- White outer shell of a small humanoid robot's head. It gives the robot its face and takes knocks when it falls.
- Datum: centre of the torso's top, 3.5 ahead of the neck's own middle; heights up from there, in mm.
- A separate base closes the head from below. The shell's lower edge is at height 5.5 and rises at the nape to 32.5, at 38 behind centre; the base's nape ends inside it, at height 29.5.
- Two M2 tapping screws, 8 long, come up through posts of the base, 10 to each side and 13.5 behind centre. The posts end at height 41, and the screw heads sit 1.5 lower.
- Inside, a circuit board 30 wide lies at height 24. Two eye lamps shine forward at height 27.5, with tips 22.6 ahead of centre.
- A dark visor will be bonded in from inside and must show at the front and on both sides.
- 1,000 a year.

A closed, curved shell with bosses inside calls for a moulding, and 1,000 a year can carry the mould. ABS is tough enough for knocks and is white right through, so scratches hardly show.

The wall is about 2 mm thick, but nearly 4 mm at the brow above the window, where the core must pass the chin on its way out, and in the rims of the ear discs. These places cool last and can leave sink marks on the face, so the mould maker must settle gate and packing for them before the mould is cut. The shell measures 51 mm across the ears, 66 mm deep and 48.5 mm high. Its mould parts on the middle plane and opens sideways, so the two halves also form the ear discs, the engraved seams and the visor's window. The core leaves downward through the open underside. Walls have 1 degree of draft.

The window wraps round the front and rises toward the sides, with the eye lamps behind it. Two bosses, 4 mm across at their ends, come down to the base's posts at height 41. Their holes are 9 mm deep and taper from 1.7 to 1.5 mm. The screws reach 6.5 mm into them, so the fixing stays out of sight.

The model, in CadQuery:

```python
"""Helmet."""

from math import atan, atan2, cos, degrees, hypot, radians, tan
import cadquery as cq

PILOT = 1.6
WALL, DRAFT, CREASE_R = 2, 1, 2
HEAD_X, HEAD_REAR, BROW, CHIN, NOSE_X, CHEEK_ANGLE, CHEEK_R = 24, 38, -28.2, -26.9, 8.5, 53, 25
HEAD_RIM, HEAD_TOP, CROWN_X, ROOF_SLOPE = 5.5, 54, 8, 25
CROWN = [(BROW, 40.5), (-24.8, 45.8), (16, HEAD_TOP), (24, HEAD_TOP), (HEAD_REAR, 50.5)]
NAPE = [(8, HEAD_RIM), (27.5, 9.5), (HEAD_REAR, 32.5)]
VISOR_LOW = 18.3
VISOR_HIGH = 30.5
VISOR_WINDOW = [(-32, VISOR_LOW), (-12.3, VISOR_LOW), (-5.7, 28.4), (-12.1, 37), (-20.6, 36.3), (-24.3, VISOR_HIGH), (-32, VISOR_HIGH)]
EAR_Y, EAR_Z, EAR_D, EAR_H, EAR_DISH = 9.5, 29, 18.5, 1.5, 13
SEAMS = [[(HEAD_REAR + 1, 32.8), (8, 39.3)], [(-19, VISOR_LOW + 0.5), (-20.7, 12), (-18, HEAD_RIM - 0.5)]]
LAND_X, LAND_Z = 21.2, 29.2  # between the side walls, the helmet's rear wall ends in a flat land 0.9 wide
TOWER = (10, 13.5)
TOWER_TOP = 41


def both_sides(half):
    """The corners of an outline's +x half, and back along their mirror image."""
    return half + [(-x, y) for x, y in half[::-1]]


def stroke(points, width, x, depth):
    """A bar with round ends along a broken line, from x outward by depth."""
    bar = cq.Workplane("YZ")
    for (y0, z0), (y1, z1) in zip(points, points[1:]):
        bar = bar.union(
            cq.Workplane("YZ", origin=(x, (y0 + y1) / 2, (z0 + z1) / 2))
            .slot2D(hypot(y1 - y0, z1 - z0) + width, width, degrees(atan2(z1 - z0, y1 - y0)))
            .extrude(depth)
        )
    return bar


def head_plan(inset, z):
    """The helmet's outline from above, drawn in by inset."""
    slope, x = tan(radians(CHEEK_ANGLE)), HEAD_X - inset
    cheek_y = lambda at: CHIN + (at - NOSE_X) * slope + inset / cos(radians(CHEEK_ANGLE))
    front = CHIN + inset if inset > 1 else BROW - 1
    nose = NOSE_X + (front - cheek_y(NOSE_X)) / slope
    rear = HEAD_REAR - inset if inset > 1 else HEAD_REAR + 1
    corners = both_sides([(nose, front), (x, cheek_y(x)), (x, rear)])
    face = cq.Face.makeFromWires(cq.Wire.makePolygon([(px, py, 0) for px, py in corners], close=True))
    cheeks = [v for v in face.Vertices() if abs(v.Y - cheek_y(x)) < 1e-4]
    return face.fillet2D(CHEEK_R - inset, cheeks).outerWire().moved(cq.Location((0, 0, z)))


def creases(half):
    """The sharp edges of a half helmet, apart from those of its bottom and its middle plane."""
    faces = half.faces().vals()

    def turn(edge):
        middle = edge.positionAt(0.5)
        a, b = (face.normalAt(middle) for face in faces if any(edge.isSame(e) for e in face.Edges()))
        return degrees(a.getAngle(b))

    return half.edges().filter(lambda edge: min(edge.Center().x, edge.Center().z) > 1 and turn(edge) > 20)


def head_room(inset):
    """All that lies deeper in the helmet than inset."""
    lean, drop = tan(radians(DRAFT)), tan(radians(ROOF_SLOPE))
    sections = []
    for x in (0, CROWN_X - inset / 4, HEAD_X + 3):
        sink = x * lean + max(x - CROWN_X + inset / 4, 0) * drop + inset * 1.1
        if inset > 1:
            top = [(BROW - 5, 36.5), (CHIN, CROWN[1][1] - 0.5), *CROWN[2:4], (HEAD_REAR + 5, 49.2)]
            side = [(BROW - 5, -5), (HEAD_REAR + 5, -5), *[(y, z - sink) for y, z in top[::-1]]]
        else:
            front = [(BROW, VISOR_HIGH - 3), (CHIN, VISOR_LOW + 3), (CHIN, -5)]
            side = [(y + (x * lean + inset) * (1 if y < 0 else -1), z) for y, z in [*front, (HEAD_REAR, -5), *[(y, z - sink) for y, z in CROWN[::-1]]]]
        sections.append(cq.Wire.makePolygon([(x, y, z) for y, z in side], close=True))
    plans = [head_plan(inset + (z - HEAD_RIM) * lean * (1 if inset > 1 else 0.5), z) for z in (0, HEAD_TOP + 1)]
    half = (
        cq.Workplane(obj=cq.Solid.makeLoft(sections, True))
        .clean()
        .intersect(cq.Workplane(obj=cq.Solid.makeLoft(plans, True)))
    )
    if inset > 1:
        return (
            creases(half)
            .filter(lambda edge: edge.Center().y > BROW / 2 and edge.Center().x > CROWN_X)
            .fillet(WALL / 2)
        )
    return creases(half).fillet(CREASE_R - inset)


def under_helmet(reach):
    """What lies below the helmet's rim and nape, out to reach."""
    return (
        cq.Workplane("YZ")
        .polyline([(-reach, HEAD_RIM), (-reach, -reach), (reach, -reach), (reach, NAPE[-1][1]), *NAPE[::-1]])
        .close()
        .extrude(reach, both=True)
    )


def helmet_inside():
    """The hollow of the helmet, less its two screw bosses, and the room under the rear wall's land."""
    land = (
        cq.Workplane("XZ", origin=(0, HEAD_REAR, 0))
        .polyline([(0, LAND_Z), (0, NAPE[1][1]), (LAND_X + (LAND_Z - NAPE[1][1]) * tan(radians(DRAFT)), NAPE[1][1]), (LAND_X, LAND_Z)])
        .close()
        .extrude(2 * WALL)
    )
    foot = cq.Vector(*TOWER, TOWER_TOP)
    return (
        head_room(WALL)
        .union(land)
        .cut(cq.Workplane(obj=cq.Solid.makeCone(2, 2.2, HEAD_TOP - TOWER_TOP, foot)))
        .union(cq.Workplane(obj=cq.Solid.makeCone(PILOT / 2 + 0.05, PILOT / 2 - 0.05, 9, foot)))
        .mirror("YZ", union=True)
    )


def visor_opening():
    """The visor window, widening outward with sharp corners."""
    depth = HEAD_X + 2
    middle = cq.Wire.makePolygon([(0, y, z) for y, z in VISOR_WINDOW], close=True)
    outer = middle.offset2D(depth * tan(radians(DRAFT)), "intersection")[0].moved(cq.Location((depth, 0, 0)))
    return cq.Workplane(obj=cq.Solid.makeLoft([middle, outer], True))


def helmet_outside():
    """The helmet's outer form, with its seams, ears and visor window."""
    seams = cq.Workplane("YZ")
    for line in SEAMS:
        seams = seams.union(stroke(line, 0.7, NOSE_X, HEAD_X))
    seams = seams.cut(head_room(0.3))

    out = cq.Vector(1, 0, 0)
    ear = cq.Solid.makeCone(EAR_D / 2 + 0.3, EAR_D / 2 - 0.5, EAR_H + 1, cq.Vector(HEAD_X - 1, EAR_Y, EAR_Z), out)
    dish = cq.Solid.makeCone(EAR_DISH / 2 - 2, EAR_DISH / 2, EAR_H, cq.Vector(HEAD_X, EAR_Y, EAR_Z), out)
    bar = (
        cq.Workplane("YZ", origin=(HEAD_X - 0.2, EAR_Y, EAR_Z - 2))
        .rect(EAR_DISH - 1, 1.4)
        .extrude(1, taper=degrees(atan(0.2)))
    )
    return (
        head_room(0)
        .cut(seams)
        .union(cq.Workplane(obj=ear))
        .cut(cq.Workplane(obj=dish))
        .union(bar)
        .cut(visor_opening())
        .mirror("YZ", union=True)
    )


result = helmet_outside().cut(helmet_inside()).cut(under_helmet(60))
```
